Behind a robot's arm a spring cylinder swings on two trunnions, and this piece ties them to the turret. Positions are from the swivel axis and the turret's machined pad. The trunnions' axis runs crosswise, 500 mm behind and 278 mm above, with its middle 135 mm to the left. The cylinder is 250 mm across and 300 mm wide over its bosses. Each trunnion needs a 40 mm bore and four M6 threads on a 66 mm circle, in an outer face 186 mm from that middle. The springs pull 9.4 kN forward and 5.3 kN up. The piece also carries a 90 × 60 mm buffer that stops the upper arm's crank and takes 2.4 kJ, on a seat 243 mm behind, 155 mm to the right and 95 mm above, leaning back 15.5°. Its long side runs fore and aft, and two M10 threads 50 mm apart along it hold the buffer. The pad has M16 threads at (behind, left) 130, 20; 130, 190; 205, 215; 290, 75 and 255, −85 mm. Two 12 mm dowels stand 14 mm out of the pad at 170, 40 and 195, 165 mm. Yearly need: 200.

The trunnions stand 210 mm behind the rearmost screw, so this is a cantilever. At that screw the springs make about 9.4 × 0.254 + 5.3 × 0.21 = 3.5 kN m. A foot 40 mm thick carries it. The weakest section lies 400 mm behind the swivel axis, where an opening leaves about 280 mm of width; 2.9 kN m makes 39 MPa there, before the ears help.

The ears are triangular and run forward along the foot as ribs. They thicken downward with the draft, and at the trunnions they leave almost 5 mm beside each boss. The buffer's post grows from the same foot, so one casting holds both loads.

Ductile iron suits the shocks and is cast without a core, since everything draws up or down. Only one raised pad, which spans all five screws, touches the turret, which keeps milling small. Two dowels set the place: one in a round hole, the other in a slot pointing at it, so their distance needn't be exact. Ear seats, bores and the buffer's seat are milled from the sides and above.

The part in CadQuery (millimetres):

```python
"""Cradle. x runs ahead of the swivel axis and y to its left; z = 0 is the foot of the robot's base, 466 below the turret's pad."""

import math
import cadquery as cq

SHOULDER = (270, 880)  # ahead of the swivel axis, above the base's foot
RANGE_U = (-120, 15.5)
DRAFT = 1.5
SLOPE = math.tan(math.radians(DRAFT))
LEAD = 0.8  # lead-in chamfer of seats, spigots and shaft ends
CLEAR = {3: 3.4, 4: 4.5, 5: 5.5, 6: 6.6, 8: 9, 10: 11, 12: 13.5, 16: 17.5, 20: 22}  # clearance holes
SINK = {6: 11, 8: 15, 10: 18, 12: 20, 16: 26}  # counterbores
TOOLING_D = 9  # holes that hold a casting on the machine's table
SLOT_PLAY = 1  # beside a pilot or another dowel, a dowel stands in a slot with so much room toward it and away from it


def polar(r, angle, centre=(0, 0)):
    return centre[0] + r * math.cos(math.radians(angle)), centre[1] + r * math.sin(math.radians(angle))


def ring(d, count, start=0, centre=(0, 0)):
    """A bolt circle."""
    return [polar(d / 2, start + 360 * k / count, centre) for k in range(count)]


def corners(x, y, centre=(0, 0)):
    return [(centre[0] + i * x, centre[1] + j * y) for i, j in ((1, 1), (-1, 1), (-1, -1), (1, -1))]


BLOCK_BUFFER = (90, 60, 4)
BUFFER_SCREWS = [(-25, 0), (25, 0)]
U_BUFFER = (-580, -170, 155)  # under the crank at the end of its range, from the shoulder
TRUNNION = (-770, -136)
BALANCER_Z = -135
TRUNNION_D = 40
TRUNNION_SCREWS = ring(66, 4, 45)
CRADLE_Z, CRADLE_PAD, CRADLE_T, EAR_IN, EAR_OUT, EAR_SEAT, EAR_TOP = 466, 4, 44, 156, 189, 186, 49
CRADLE_BOLTS, CRADLE_DOWELS = [(-130, 20), (-130, 190), (-205, 215), (-290, 75), (-255, -85)], [(-170, 40), (-195, 165)]  # in plan


def belt(plane, circles):
    """The outline that runs anticlockwise round circles (x, y, r); a negative r is a hollow."""
    pairs = list(zip(circles, circles[1:] + circles[:1]))
    ways = [math.degrees(math.atan2(b[1] - a[1], b[0] - a[0]) - math.acos((a[2] - b[2]) / math.dist(a[:2], b[:2]))) for a, b in pairs]
    outline = plane.moveTo(*polar(circles[0][2], ways[-1], circles[0]))
    for (a, b), before, after in zip(pairs, ways[-1:] + ways, ways):
        turn = (after - before) % 360 - 360 * (a[2] < 0)
        outline = outline.threePointArc(polar(a[2], before + turn / 2, a), polar(a[2], after, a))
        outline = outline.lineTo(*polar(b[2], after, b))
    return outline.close()


def drafted(circles, z0, z1):
    """The belt at z0, drawn to z1 with draft."""
    plate = belt(cq.Workplane("XY"), circles).extrude(abs(z1 - z0), taper=DRAFT)
    if z1 < z0:
        plate = plate.mirror("XY")
    return plate.translate((0, 0, z0))


def rounded(x0, x1, y0, y1, r):
    """Circles for a rectangle with round corners."""
    return [(x0 + r, y0 + r, r), (x1 - r, y0 + r, r), (x1 - r, y1 - r, r), (x0 + r, y1 - r, r)]


TRUNNION_AT = (SHOULDER[0] + TRUNNION[0], -BALANCER_Z, SHOULDER[1] + TRUNNION[1])  # the trunnions' middle in the turret's plan
EAR_SEATS = [cq.Plane((TRUNNION_AT[0], TRUNNION_AT[1] + side * EAR_SEAT, TRUNNION_AT[2]), (1, 0, 0), (0, side, 0)) for side in (-1, 1)]
CRADLE_TOOLING = corners(80, 90, (-440, TRUNNION_AT[1]))
U_SEAT = cq.Plane(cq.Location((SHOULDER[0], 0, SHOULDER[1]), (0, 1, 0), -RANGE_U[1])
                  * cq.Location((U_BUFFER[0], -U_BUFFER[2], U_BUFFER[1])))


def cradle_skin():
    """A foot, two ears and the post for the crank's buffer, in the turret's plan."""
    x, y, z = TRUNNION_AT
    top, low = z + EAR_TOP, CRADLE_Z + CRADLE_T - 4
    lean = (top - low) * SLOPE
    (post_x, post_y, post_z), (length, width, _) = U_SEAT.origin.toTuple(), BLOCK_BUFFER
    post = rounded(post_x - length / 2 - 3, post_x + length / 2 + 3, post_y - width / 2 - 1, post_y + width / 2 + 3, 6)
    foot = [(-548, y - 186, 20), (-400, y - 240, -34), (post_x - 44, post_y - 21, 12), (post_x + 42, post_y - 21, 12), (-124, y - 130, 20), (-124, y + 70, 20),
            (-200, y + 186, 20), (-548, y + 186, 20)]

    slabs = cq.Workplane("YZ", origin=(-600, 0, 0))
    for side in (1, -1):
        section = [(y + side * w, h) for w, h in ((EAR_IN - lean, low), (EAR_OUT + lean, low), (EAR_OUT, top), (EAR_IN, top))]
        slabs = slabs.polyline(section).close()
    slabs = slabs.extrude(400)
    ears = (
        belt(cq.Workplane("XZ", origin=(0, 400, 0)), [(x, z, 54), (x - 52, low - 10, 10), (-206, low - 10, 10)])
        .extrude(500)
        .intersect(slabs)
    )

    above_seat = cq.Workplane(U_SEAT).rect(200, 200).extrude(60)
    return (
        drafted(foot, CRADLE_Z + CRADLE_PAD, CRADLE_Z + CRADLE_T)
        .faces(">Z").edges().fillet(4)
        .union(drafted([(a, b, 22) for a, b in CRADLE_BOLTS], CRADLE_Z + CRADLE_PAD, CRADLE_Z))
        .cut(drafted(rounded(-510, -370, y - 66, y + 66, 30), CRADLE_Z + 60, CRADLE_Z - 10))
        .union(ears)
        .union(drafted(post, low - 4, post_z + 20).cut(above_seat))
    )


def make_cradle():
    cradle = cradle_skin()
    for ear_seat in EAR_SEATS:
        cradle = cradle.copyWorkplane(cq.Workplane(ear_seat)).circle(86 / 2).cutBlind(10)
        cradle = cradle.copyWorkplane(cq.Workplane(ear_seat)).cskHole(TRUNNION_D, TRUNNION_D + 2 * LEAD, 90, depth=36)
        cradle = cradle.copyWorkplane(cq.Workplane(ear_seat)).pushPoints(TRUNNION_SCREWS).hole(6, 16)

    top = cq.Workplane("XY", origin=(0, 0, CRADLE_Z + CRADLE_T))
    cradle = cradle.copyWorkplane(top).pushPoints(CRADLE_BOLTS).cboreHole(CLEAR[16], SINK[16], 16 + 1)
    cradle = cradle.copyWorkplane(top).pushPoints(CRADLE_TOOLING).hole(TOOLING_D)

    # A dowel stands at the first place. The slot at the second holds the angle and leaves their distance free.
    bottom = cq.Workplane("XY", origin=(0, 0, CRADLE_Z))
    first, second = CRADLE_DOWELS
    angle = math.degrees(math.atan2(first[1] - second[1], first[0] - second[0]))
    cradle = cradle.copyWorkplane(bottom).pushPoints([first]).circle(12 / 2).cutBlind(16)
    cradle = cradle.copyWorkplane(bottom).pushPoints([second]).slot2D(12 + 2 * SLOT_PLAY, 12, angle).cutBlind(16)

    return cradle.copyWorkplane(cq.Workplane(U_SEAT)).pushPoints(BUFFER_SCREWS).hole(10, 18)


result = make_cradle()
```
